The last clamp of a robot's cable hose sits on the end of a bent stainless tube, beside the tool. Design the piece between tube and clamp.

- Tube: 25 outside, wall 2.5, cut square. Its axis meets the middle of the clamp's foot at a right angle.
- Clamp: a flat foot, 62 x 36, with the long side across the hose. It has two pairs of M6 threads on its long centre line, 22 and 48 apart; one pair is enough. The hose's axis lies 63 beyond the foot.

A spring return unit and the moving hose together pull with up to 200 N, in any direction. The clamp must come off with a hex key while the tube stays on the robot. The bracket isn't painted. We build 60 a year.

With the tube welded to its middle, the plate can only be screwed beside it. The threads 22 apart lie under the 25 mm tube, so I use the pair 48 apart. The screws come from the tube's side. Their 10 mm heads then stand 6.5 mm clear of the tube, enough for the weld and a key.

The plate is 66 x 38, a little more than the clamp's foot each way, so the foot rests on it fully. It is 8 mm thick, which keeps it flat under the weld and gives the screws a stiff seat.

The weld sees the most: 200 N at 63 + 8 mm makes 14.2 N m, or about 16 MPa in the tube's section.

I choose stainless 304 because it joins the stainless tube without paint or rust at the seam. Outline, rounded corners and both 6.6 mm holes are cut by laser in one go.

CAD program (OpenSCAD, mm):

```openscad
// Bracket end. The origin lies on the hose's axis, over the middle of the clamp's foot; y points from the tube to the hose, and z runs along the hose.

$fn = 96;
eps = 0.01;

CLEARANCE = 6.6;  // M6
CLAMP_FOOT = 63;
STRAP_T = 8;
HEAD_CLAMP_SCREWS = [[-24, 0], [24, 0]];
BRACKET_END_OUTLINE = [66, 38];
r = 4;

// A rectangle with round corners.
module outline(size, r) {
    offset(r) offset(delta = -r) square(size, center = true);
}

rotate([-90, 0, 0])
    translate([0, 0, -CLAMP_FOOT - STRAP_T])
        difference() {
            linear_extrude(STRAP_T) outline(BRACKET_END_OUTLINE, r);
            for (spot = HEAD_CLAMP_SCREWS)
                translate([spot[0], spot[1], -eps])
                    cylinder(d = CLEARANCE, h = STRAP_T + 2 * eps);
        }
```
